The nose piece of a quadcopter holds the flight camera and takes the first blow in a crash. 200 a year.

Datum: craft's centre line, y to the tail, z up from the bottom plate's underside. Two 5 mm metal posts stand at x ±17.2, y -65.5, from z 2 to z 27. A plate is clamped on their tops and must bear on metal only. The piece is fitted from above after the posts are in. The bottom plate is 2 mm thick and ends at y -71.

The camera is 20 mm wide. It pivots on M2 screws at y -58.8, z 15, with a second M2 hole 5.5 mm above on each side. It must set by hand between 15 and 30 degrees up and stay there. Its barrel is 23.3 mm high, flattened at the sides to the camera's 20 mm width, and reaches 16 mm ahead of the pivot. The craft should land on its feet, which reach z -3.

A hollow shell with camera cheeks and post sleeves in one piece has too many undercuts for a cheap mould at 200 a year. PA12 powder printing makes it without supports, and the material is tough.

The sleeves are reamed to 4.95 mm and slit 1.2 mm wide, so they spring on to the posts without play. The slits face the tail; a blow on the nose bears on the closed side. The top ends at z 26.7, 0.3 mm below the posts.

Two cheeks, 2.5 mm thick, stand 20 mm apart. Each has a pivot hole and an arc slot for the second screw, whose ends stop the tilt at 10 and 35 degrees. Tightening the screws clamps the setting.

The nose reaches y -82.9, at least 4 mm ahead of the camera at any tilt. A chin covers the bottom plate's edge with a 0.3 mm gap, so the bumper can slide down. It ends at z -2.6, above the feet.

CAD program (build123d, mm):

```python
"""Bumper."""

import math
from build123d import *

PLATE_T = 2
ARM_T = 5
POST_L = 20
Z_ARM = PLATE_T
Z_MIDDLE = Z_ARM + ARM_T
Z_DECK = Z_MIDDLE + PLATE_T
Z_TOP = Z_DECK + POST_L
Z_DOUBLER = Z_TOP - PLATE_T
FRONT_POST_L = Z_DOUBLER - Z_ARM
M2_PRINTED = 2.4
LEAD_IN = 0.4
POST_D = 5
PRINT_PLAY = 0.3
GRIP = 0.05  # a reamed seat in a nylon print is so much smaller than what it grips
SLEEVE_BORE, SLEEVE_SLIT = POST_D - GRIP, 1.2  # slit sleeves spring on to their posts without play
FRONT_POST = (17.2, -65.5)
BOTTOM_OUTLINE = [(0, -71), (21.4, -71, 4.5), (20.2, -62, 10), (14.4, -49, 25), (18.2, -35, 10), (23.8, -24, 6), (17.6, -9, 20),
                  (17.6, 9, 20), (23.8, 24, 6), (17.5, 36, 5), (0, 32)]
CAMERA_PIVOT = (-58.8, 15)  # y, z
CAMERA_TILT, CAMERA_RANGE = 25, (10, 35)
CAMERA_W = 20
CAMERA_LOCK = 5.5  # the locking screw lies this far above the pivot
CHEEK_T = 2.5
SLOT_OVERRUN = 2  # degrees that the locking screw runs on in the slot's play
CHIN_DEPTH, BUMPER_FLOOR = 2.6, 1.3
BUMPER_TOP = Z_DOUBLER - PRINT_PLAY  # the posts stand proud of the print, so that the plates are clamped on metal
CHIN_BACK = BOTTOM_OUTLINE[0][1] - PRINT_PLAY  # the chin passes the bottom plate, so the bumper slides down its fitted posts
BUMPER_BACK = [(21.4, -61.4, 3.2), (12, -61.4, 1), (0, -61.4)]
BUMPER_SECTIONS = {
    Z_ARM: [(0, -80.4), (9.6, -80.2, 9), (15.4, -72.3, 3), (21.5, -69.2, 3.2), *BUMPER_BACK],
    7: [(0, -84), (11, -83.4, 9), (16.2, -73.4, 8), (21.6, -68.4, 3.2), *BUMPER_BACK],
    14: [(0, -87), (13.2, -86, 9), (17, -73.2, 12), (21.6, -68, 3.2), *BUMPER_BACK],
    BUMPER_TOP: [(0, -87), (14.6, -86, 9), (17.6, -71, 4), (21.5, -68.2, 3.2), *BUMPER_BACK]}
CHIN = [(0, -80.4), (9.6, -80.2, 9), (15.6, CHIN_BACK, 1), (0, CHIN_BACK)]
CHIN_SECTIONS = {-CHIN_DEPTH: [(0, -79.4), (9, -79.2, 8), (14.8, CHIN_BACK, 1), (0, CHIN_BACK)], -1: CHIN, Z_ARM: CHIN}
MOUTH_TOP, MOUTH_SLOPE = (-70.4, Z_DOUBLER), 30
MOUTH = [(0, -22.6), (13, -22.6, 10.5), (15.6, 12), (0, 12)]
THROAT = [(0, -20.4), (10.6, -20.4, 6), (10.6, 12), (0, 12)]
THROAT_DEPTH = 10
CHEEK = [(-64.5, Z_ARM), (-57, Z_ARM), (-51.5, 9, 5), (-51.5, 22, 3), (-55, BUMPER_TOP, 2), (-64.5, BUMPER_TOP)]
AFT_UPRIGHT = (Align.CENTER, Align.MIN, Align.MIN)


def both(x, y):
    return [(x, y), (-x, y)]


def mirrored(half):
    """A whole outline from its half at x >= 0."""
    return [*half, *[(-c[0], *c[1:]) for c in reversed(half) if c[0]]]


def outline(corners):
    """A face of lines and tangent arcs; a corner that lies on a straight run is passed over."""
    points = [Vector(c[0], c[1]) for c in corners]
    turns = []
    for k, (corner, p) in enumerate(zip(corners, points)):
        back, on = (points[k - 1] - p).normalized(), (points[(k + 1) % len(points)] - p).normalized()
        half = math.radians(back.get_angle(on)) / 2
        radius = corner[2] if len(corner) > 2 else 0
        if half < math.pi / 2 - 1e-6:
            reach = radius / math.tan(half)
            turns.append((p + back * reach, p + (back + on).normalized() * (radius / math.sin(half) - radius), p + on * reach, radius))
    edges = []
    for (start, crown, end, radius), following in zip(turns, turns[1:] + turns[:1]):
        if radius:
            edges.append(Edge.make_three_point_arc(start, crown, end))
        edges.append(Edge.make_line(end, following[0]))
    face = Face(Wire(edges))
    return face if face.normal_at().Z > 0 else -face


def stacked(sections, whole=mirrored, base=Plane.XY):
    """A faceted body through half sections at their heights above base."""
    return Solid.make_loft([base.offset(z) * outline(whole(half)).outer_wire() for z, half in sections.items()], ruled=True)


def sloping(point, slope):
    """A plane through (y, z) that faces forward and up by slope; its y runs up the slope."""
    return Plane((0, *point), x_dir=(1, 0, 0), z_dir=(0, -math.cos(math.radians(slope)), math.sin(math.radians(slope))))


def lock_screw(tilt):
    """(y, z) of the camera's locking screw."""
    return (CAMERA_PIVOT[0] + CAMERA_LOCK * math.sin(math.radians(tilt)), CAMERA_PIVOT[1] + CAMERA_LOCK * math.cos(math.radians(tilt)))


def sleeve_bore(d, z0, z1, both_ends=False):
    """A bore with a lead-in at its foot, or at both ends."""
    r = d / 2
    top = [(r, z1 - LEAD_IN), (r + LEAD_IN, z1)] if both_ends else [(r, z1)]
    return Solid.revolve(Plane.XZ * outline([(0, z0), (r + LEAD_IN, z0), (r, z0 + LEAD_IN), *top, (0, z1)]), 360, Axis.Z)


face = sloping(MOUTH_TOP, MOUTH_SLOPE)
mouth = stacked({0.2: MOUTH, -THROAT_DEPTH: THROAT, -30: THROAT}, base=face)
with BuildPart() as bumper:
    add([stacked(BUMPER_SECTIONS), stacked(CHIN_SECTIONS)])
    split(bisect_by=face, keep=Keep.BOTTOM)
    add(mouth.split(Plane.XY.offset(Z_ARM + BUMPER_FLOOR)), mode=Mode.SUBTRACT)
    with Locations((0, CHIN_BACK, Z_ARM + BUMPER_FLOOR)):  # room for the camera
        Box(CAMERA_W, 30, Z_TOP, align=AFT_UPRIGHT, mode=Mode.SUBTRACT)
    for x in (CAMERA_W / 2, -CAMERA_W / 2 - CHEEK_T):
        extrude(Plane.YZ.offset(x) * outline(CHEEK), amount=CHEEK_T)
    with BuildSketch(Plane.YZ):  # pivot, and the arc slot whose ends stop the tilt
        with Locations(CAMERA_PIVOT):
            Circle(M2_PRINTED / 2)
        SlotArc(Edge.make_three_point_arc(*map(lock_screw, (CAMERA_RANGE[0] + SLOT_OVERRUN, CAMERA_TILT, CAMERA_RANGE[1] - SLOT_OVERRUN))), M2_PRINTED)
    extrude(amount=CAMERA_W, both=True, mode=Mode.SUBTRACT)
    with Locations(*[(*place, Z_ARM) for place in both(*FRONT_POST)]):  # slit at the back: a blow on the nose bears on the closed side
        add(sleeve_bore(SLEEVE_BORE, 0, FRONT_POST_L), mode=Mode.SUBTRACT)
        Box(SLEEVE_SLIT, POST_D, FRONT_POST_L, align=AFT_UPRIGHT, mode=Mode.SUBTRACT)

result = bumper.part
```
